To protect a toy gearbox, this pinion must turn with the cup-shaped wheel that drives it up to 21 mN m, and jump round in it above that, alike both ways, and at no more than half as much again once the grease is gone. Heights are from the cup's floor. The cup is 7.6 mm wide and 3.0 deep, with ten square teeth, each 7° wide, standing in to a 7.0 mm circle; a 1.9 mm spigot rises 1.2 mm in its middle. Both turn on a fixed 1 mm steel pin at 210 rpm. The pinion drives a wheel of 30 teeth, module 0.3, that is 6.06 mm away from z = 3.45 to 6.35, at 3 : 1. The cover is at z = 6.4. Rooms may be damp, and 100,000 are needed a year.

Springs and teeth are one moulding in acetal, whose stiffness hardly changes with damp.

The foot has two spokes with two mirrored arms each. An arm's hook faces its spoke and catches 0.2 mm behind a cup tooth. Either direction pulls two opposite arms until they bend clear; the other two ride over on ramps. Without grease the hooks hold about a third more, by estimate; a friction disc's torque would triple. Each pulled hook carries 21 / (2 × 3.6) = 2.9 N. The arms taper to even out the stress, estimated at 34 MPa and to be tested.

A 1.92 mm socket centres the foot on the spigot. It is 1.15 mm deep, so the arms stay 0.05 mm off the cup's floor.

Above are ten teeth of module 0.3. At slip they carry 14 N, or about 54 MPa at the root over 2.9 mm of face; their roots are fully rounded.

The model, in CadQuery:

```python
"""Clutch pinion. Here z = 0 is the foot's underside, which is drawn 0.1 mm above the cup's floor."""

from math import acos, cos, degrees, pi, radians, sin, tan
import cadquery as cq

MESHES = [(0.2, 9, 38), (0.25, 10, 38), (0.25, 10, 38), (0.3, 10, 30)]
PRESSURE_ANGLE = 20
PINION_SHIFT = 0.35
PINION_ADDENDUM = 0.9
TOOTH_FORMS = [(1.3, 0.55, 0.09), (1.3, 0.55, 0.09), (1.2, 0.25, 0.03), (1.25, 0.55, 0.03)]
DECK_Z = 16.9
LAY_TOP_Z = 27.3
END_PLAY = 0.05
FACES, WHEEL_GAPS = [0.8, 1, 3.7, 2.9], [0.5, 0.45, 0.6, 0.45]
WHEEL_Z = [DECK_Z + sum(WHEEL_GAPS[:mesh + 1]) + sum(FACES[:mesh]) for mesh in range(4)]
PIN_D = 1
PIN_CHAMFER = 0.1
PIN_PLAY = 0.04
CREST_D = 7
CUP_FLOOR = 0.7
CUP_TEETH = 10
TOOTH_ANGLE = 7
SPIGOT_D, SPIGOT_H, SPIGOT_PLAY = 1.9, 1.2, 0.02
FOOT_D, HUB_D, CATCH_H, RAMP_BULGE, TOE_ANGLE, HOOK_R, GATE_FLAT = 6.8, 2.9, 0.2, 0.07, 87, 0.1, 0.1
HOOK_ANGLE = 2 * 360 / CUP_TEETH + TOOTH_ANGLE / 2
ARM_BACK = [(HUB_D / 2, 45), (1.65, 22), (2.1, 12), (2.5, 12.5), (2.8, 35), (2.75, 42), (2.58, 50), (2.9, 58), (3.05, 67), (2.8, 79), (2.85, TOE_ANGLE)]
FOOT_Z = WHEEL_Z[2] + CUP_FLOOR + 2 * END_PLAY
FOOT_H = WHEEL_Z[2] + FACES[2] - FOOT_Z


def polar(radius, angle):
    return radius * cos(radians(angle)), radius * sin(radians(angle))


def rim_at(z, diameter):
    reach = diameter / 2 + 0.05
    return cq.selectors.BoxSelector((-reach, -reach, z - 0.01), (reach, reach, z + 0.01), boundingbox=True)


def teeth_outline(module, teeth, shift, addendum, dedendum, round_h, thinning):
    """Involute teeth with round roots; the first tooth points along +x."""
    pitch_r, pressure = module * teeth / 2, radians(PRESSURE_ANGLE)
    base_r = pitch_r * cos(pressure)
    tip_r, root_r = pitch_r + module * (addendum + shift), pitch_r - module * (dedendum - shift)
    foot_r = root_r + module * round_h
    start_r = max(base_r, foot_r)

    def half_angle(radius):
        roll = acos(min(base_r / radius, 1))
        return degrees((pi / 2 + 2 * shift * tan(pressure) - thinning) / teeth + tan(pressure) - pressure - tan(roll) + roll)

    step, foot, tip = 360 / teeth, half_angle(start_r), half_angle(tip_r)
    middle_r = (start_r + tip_r) / 2
    middle = half_angle(middle_r)
    outline = cq.Workplane("XY").moveTo(*polar(foot_r, -foot))
    for k in range(teeth):
        angle = k * step
        if start_r > foot_r:
            outline = outline.lineTo(*polar(start_r, angle - foot))
        outline = (
            outline.threePointArc(polar(middle_r, angle - middle), polar(tip_r, angle - tip))
            .lineTo(*polar(tip_r, angle + tip))
            .threePointArc(polar(middle_r, angle + middle), polar(start_r, angle + foot))
        )
        if start_r > foot_r:
            outline = outline.lineTo(*polar(foot_r, angle + foot))
        outline = outline.threePointArc(polar(root_r, angle + step / 2), polar(foot_r, angle + step - foot))
    return outline.close()


def pinion_outline(mesh):
    module, teeth, _ = MESHES[mesh]
    return teeth_outline(module, teeth, PINION_SHIFT, PINION_ADDENDUM, *TOOTH_FORMS[mesh])


def spring_foot():
    """Two spokes, each with two mirrored spring arms. An arm ends in a hook that faces its spoke, with a ramp behind it."""
    foot_r, hook_r = FOOT_D / 2, CREST_D / 2 + CATCH_H
    hub_end = ARM_BACK[0][1]
    return (
        cq.Workplane("XY")
        .moveTo(0, HUB_D / 2)
        .threePointArc(polar(HUB_D / 2, (90 + hub_end) / 2), polar(HUB_D / 2, hub_end))
        .spline(
            [polar(*point) for point in ARM_BACK[1:]],
            tangents=[polar(1, hub_end - 90), polar(1, TOE_ANGLE + 90)],
            scale=False,
            includeCurrent=True,
        )
        .lineTo(*polar(foot_r, TOE_ANGLE))
        .sagittaArc(polar(hook_r, HOOK_ANGLE), RAMP_BULGE)
        .lineTo(*polar(foot_r, HOOK_ANGLE))
        .threePointArc(polar(foot_r, HOOK_ANGLE / 2), (foot_r, 0))
        .lineTo(0, 0)
        .close()
        .extrude(FOOT_H)
        .edges("|Z")
        .edges(cq.selectors.NearestToPointSelector((*polar(foot_r, HOOK_ANGLE), FOOT_H / 2)))
        .fillet(HOOK_R)
        .mirror("XZ", union=True)
        .mirror("YZ", union=True)
        # Flats keep the gate's scar off the cup's teeth
        .intersect(cq.Workplane("XY").box(FOOT_D - 2 * GATE_FLAT, 2 * FOOT_D, FOOT_H, centered=(True, True, False)))
    )


# A pinion on a foot with four spring arms
# Either way of turning pulls two opposite arms, which bend clear of the cup's teeth at a torque that rises by about a third, by estimate, without grease.
# The other two rest meanwhile, and ride over on their ramps afterwards. Between slips, and without load, no arm is bent.
pinion = spring_foot().union(
    pinion_outline(3).extrude(LAY_TOP_Z - FOOT_Z - FOOT_H).translate((0, 0, FOOT_H))
)

# A socket centres the cup on the foot, and its floor keeps the arms off the cup's
socket_depth = SPIGOT_H - END_PLAY
pinion = (
    pinion.faces("<Z")
    .workplane(origin=(0, 0, 0))
    .cboreHole(PIN_D + PIN_PLAY, SPIGOT_D + SPIGOT_PLAY, socket_depth)
    .edges(rim_at(0, SPIGOT_D + SPIGOT_PLAY) + rim_at(socket_depth, PIN_D + PIN_PLAY))
    .chamfer(PIN_CHAMFER)
)

result = pinion
```
